A small roadside robot has its battery under a moulded cover, and this gasket keeps water jets (IP56) out of the joint. The cover's rim is a flat ring 2.2 mm wide, 244.8 x 52.6 mm outside with 5 mm corner radii, and it faces a flat plastic floor. Six screw bosses inside the ring hold the two faces 1.3 mm apart; the nearest comes within 4.4 mm of the ring's outer edge. The cover is thin, so the seal should push it off with no more than 100 N in all. It works from -10 to 60 °C and must stay with the cover when the battery is changed. We need 10,000 a year.

The gap is fixed at 1.3 mm, so the thickness follows from the squeeze. A soft closed-cell EPDM sponge 2 mm thick is pressed by 35%, enough to follow a rim that bows a little between screws.

The frame is 244.4 x 52.2 mm, 0.2 mm inside the rim's edge all round, so it doesn't stick out. It is 4 mm wide. Only 2 mm of that lies on the rim; the rest hangs inward, because a strip as narrow as it is thick would roll over while being laid. The inner edge still passes the nearest boss.

At 35 to 60 kPa, the 2 mm that is pressed, over a length of about 580 mm, pushes with 41 to 70 N, within the limit.

It is cut in one piece from self-adhesive sheet on a steel-rule die, so there is no joint to leak, and it stays on the cover.

The part in FreeCAD (millimetres):

```python
"""Cover gasket."""

import FreeCAD as App
import Part
from FreeCAD import Vector

FRONT = -36
BACK = 19
SKIRT = 1
MIDDLE = (FRONT + BACK) / 2
ROOM_X = 195.3
FOAM_T = 2
FLOOR_PLAY = 0.2
GASKET_W, END_LAND = 4, 2.5
FLOOR_X, FLOOR_W = ROOM_X + END_LAND, BACK - FRONT - 2 * (SKIRT + FLOOR_PLAY)
COVER_X = -47


def rect(x0, x1, y0, y1, r):
    up = Vector(0, 0, 1)
    return Part.Face(Part.Wire([
        Part.makeLine(Vector(x0 + r, y0, 0), Vector(x1 - r, y0, 0)),
        Part.makeCircle(r, Vector(x1 - r, y0 + r, 0), up, 270, 360),
        Part.makeLine(Vector(x1, y0 + r, 0), Vector(x1, y1 - r, 0)),
        Part.makeCircle(r, Vector(x1 - r, y1 - r, 0), up, 0, 90),
        Part.makeLine(Vector(x1 - r, y1, 0), Vector(x0 + r, y1, 0)),
        Part.makeCircle(r, Vector(x0 + r, y1 - r, 0), up, 90, 180),
        Part.makeLine(Vector(x0, y1 - r, 0), Vector(x0, y0 + r, 0)),
        Part.makeCircle(r, Vector(x0 + r, y0 + r, 0), up, 180, 270),
    ]))


def cover_outline(inset=0):
    return rect(COVER_X + inset, FLOOR_X - inset, MIDDLE - FLOOR_W / 2 + inset, MIDDLE + FLOOR_W / 2 - inset, max(5 - inset, 1))


gasket = cover_outline(0.2).extrude(Vector(0, 0, FOAM_T))
gasket = gasket.cut(cover_outline(0.2 + GASKET_W).extrude(Vector(0, 0, FOAM_T)))

result = gasket
Part.show(result)
```
